Design the seat for a bought tether socket on top of a PVC-U underwater hull.

- Heights are from the hull's axis. The hull's crown is at 54 mm. A flat round pocket, 26.2 mm across, has its floor at 52 mm, with a 12.2 mm hole through it.
- The socket has an M12 x 1.5 stem, 15 mm long, and a head 19 mm across with an O-ring groove underneath, 13 to 17 mm across. Its spanner flats start 1.65 mm above the sealing face, and an open spanner must reach them over the hull.
- The socket's nut, 5 mm high, bears inside the hull at 48.3 mm and must be fully on the thread.
- Sea water at 3 MPa outside, dry air inside.
- 100 a year.

Seated on the pocket's floor, the socket would have its spanner flats 0.35 mm below the hull's crown. So I raise it on a plain disc, turned and drilled from PVC-U rod and cemented into the pocket. The cement joint must be complete, because it is also a seal.

The disc is 4 mm thick, which puts the sealing face at 56 mm and the flats 3.65 mm above the crown. The stem then ends at 41 mm, 2.3 mm past the nut. A disc 7 mm thick would end the stem 0.7 mm inside the nut.

It is 26 mm across, for 0.1 mm of cement all round. A 1 mm chamfer leaves a flat of 24 mm, more than the 19 mm head. The bore is 12.2 mm, as in the hull. The outside is painted, but the sealing and cemented faces stay bare.

CAD program (build123d, mm):

```python
"""Socket boss. z points up from its cemented underside, which lies on the pocket's floor, 52 mm above the hull's axis."""

from build123d import *

BOSS_D = 26
BOSS_T = 4
SOCKET_HOLE_D = 12.2


def spin(points, plane=Plane.XZ, mode=Mode.ADD):
    """Revolves an outline of (diameter, place along the axis)."""
    with BuildSketch(plane) as outline:
        with BuildLine():
            Polyline([(d / 2, z) for d, z in points], close=True)
        make_face()
    revolve(outline.sketch, Axis(plane.origin, plane.y_dir), mode=mode)


with BuildPart() as boss:
    spin([(SOCKET_HOLE_D, 0), (BOSS_D, 0), (BOSS_D, BOSS_T - 1), (BOSS_D - 2, BOSS_T), (SOCKET_HOLE_D, BOSS_T)])

result = boss.part
```
